Filled jerrycans are pushed off a scale onto this deck and slide along it to the next conveyor. x runs with the cans from the deck's middle, y runs back from the line of the necks, and z = 0 is the sliding surface.

- The scale's deck ends at x = −450 and must not be touched. The next conveyor starts at x = 450.
- A cover stands behind at y = 85.
- Four bars, 30 mm wide, run across underneath and are welded to the deck. Those at x = ±250 stand on the frame. Those at x = ±430 rest on nothing and only stiffen the ends.
- Two guide posts on M8 screws stand at x = ±320 and must be adjustable from y = −380 to −150.
- Cans are 245 x 290 mm, 31 kg each, centred at y = −92. Up to three stand on the deck.
- Spills must drain into a tray below, and none may run off at the back.
- 40 a year.

Cans slide on this surface and liquid has to leave it, which suits one slotted sheet. It is 3 mm stainless 304, laser cut with all its slots and then bent twice.

At 890 mm long it keeps 5 mm from the scale's deck and from the next conveyor. It runs from y = −420 to 80. A 20 mm kerb at the back keeps spills off the cover, and a 70 mm apron closes the front. Both bends also stiffen the edges.

There are 75 drain slots of 84 x 14 mm in ten staggered rows. They lie along the direction of travel, so a can's base does not drop into them. Two 440 mm slots across the deck let the guide posts move.

The widest clear span between bars is 470 mm. A 304 N can in its middle bends the sheet by 304 × 470 / 4 = 35,700 N mm. With the slots taken out about 530 mm³ remain, which gives 67 MPa even without the edges.

The ends are loaded harder, as they reach 180 mm past the bars that stand on the frame. A can's whole weight at the tip makes 304 × 180 = 54,700 N mm at these bars. Five rows of drain slots cut the sheet there and leave about 645 mm³, which gives 85 MPa even without the edges. At the guide slots, 125 mm from the tip, the can makes 304 × 125 = 38,000 N mm. Only the front and rear edges are left to carry it there, and the rear one takes about two thirds, 25,300 N mm. The kerb and the 40 mm of sheet beside it have about 400 mm³, which gives 63 MPa. Stainless 304 yields at about 210 MPa, so the ends hold too.

CAD program (build123d, mm):

```python
"""Outfeed deck."""

from build123d import *

DECK_T = 3
DECK_FRONT = -420
DECK_REAR = 80
DECK_APRON = 70
DECK_KERB = 20
LONG_DECK = 890
DECK_LUG = (65, 28)
DRAIN_SLOT, DRAIN_Y, DRAIN_ROWS, DRAIN_ROW_PITCH, DRAIN_PITCH, DRAIN_END = (84, 14), -392, 10, 48, 106, 60
APRON_SLOT, APRON_PITCH, APRON_SLOT_DROP = (20, 6), 43, 27
GUIDE_INSET, GUIDE_SLOT, GUIDE_SLOT_Y = 125, (440, 12), -180
CUT = Mode.SUBTRACT


def both(half, middle=0):
    return (middle - half, middle + half)


def row(count, pitch, middle=0):
    return tuple(middle + (k - (count - 1) / 2) * pitch for k in range(count))


def grid(xs, ys, zs):
    """Every point with one of these x, y and z; each is a number or several."""
    xs, ys, zs = (v if isinstance(v, (tuple, list)) else (v,) for v in (xs, ys, zs))
    return [(x, y, z) for x in xs for y in ys for z in zs]


def rectangle(w, h, r=0, at=(0, 0), plane=Plane.XY):
    with BuildSketch(plane) as outline:
        with Locations(at):
            RectangleRounded(w, h, r) if r else Rectangle(w, h)
    return outline.sketch


def slots(spots, length, width, turn=0, plane=Plane.XY):
    with BuildSketch(plane) as outline:
        with Locations(*spots):
            SlotOverall(length, width, rotation=turn)
    return outline.sketch


def folded(corners, t, plane, radii=None):
    """Section of a bent sheet. The metal lies left of the corners; the inside radius is t unless given."""
    points = [Vector(c) for c in corners]
    ways = [(b - a).normalized() for a, b in zip(points, points[1:])]
    lefts = [Vector(), *(Vector(-w.Y, w.X) * t for w in ways), Vector()]
    others = [p + (a + b) / (1 + a.dot(b) / t ** 2) for p, a, b in zip(points, lefts, lefts[1:])]
    with BuildSketch(plane) as section:
        Polygon(*[(p.X, p.Y) for p in points + others[::-1]], align=None)
        for k, r in enumerate(radii or [t] * (len(points) - 2), 1):
            outer, inner = (points[k], others[k]) if ways[k - 1].cross(ways[k]).Z > 0 else (others[k], points[k])
            for corner, radius in ((inner, r), (outer, r + t)):
                fillet(section.vertices().sort_by_distance(corner)[0], radius)
    return section.sketch


length = LONG_DECK
lug = False

guide_x = length / 2 - GUIDE_INSET
columns = int(2 * guide_x // DRAIN_PITCH)
drains = [(x, DRAIN_Y + k * DRAIN_ROW_PITCH) for k in range(DRAIN_ROWS) for x in both(length / 2 - DRAIN_END) + row(columns - k % 2, DRAIN_PITCH)]
drop = DECK_APRON + DECK_LUG[1] * lug
with BuildPart() as pan:
    corners = [(DECK_REAR - DECK_T, DECK_KERB), (DECK_REAR - DECK_T, 0), (DECK_FRONT, 0), (DECK_FRONT, -drop)]
    extrude(folded(corners, DECK_T, Plane.YZ, [DECK_T + 1] * 2), amount=length / 2, both=True)
    if lug:
        extrude(rectangle(length, 2 * DECK_LUG[1], 10, (DECK_LUG[0], -drop), Plane.XZ), amount=-DECK_FRONT, mode=CUT)
    extrude(slots(drains, *DRAIN_SLOT), amount=-DECK_T, mode=CUT)
    extrude(slots(grid(both(guide_x), GUIDE_SLOT_Y, 0), *GUIDE_SLOT, 90), amount=-DECK_T, mode=CUT)
    extrude(slots(grid(row(length // APRON_PITCH, APRON_PITCH), -APRON_SLOT_DROP, 0), *APRON_SLOT, 90, Plane.XZ), amount=-DECK_FRONT, mode=CUT)

result = pan.part
```
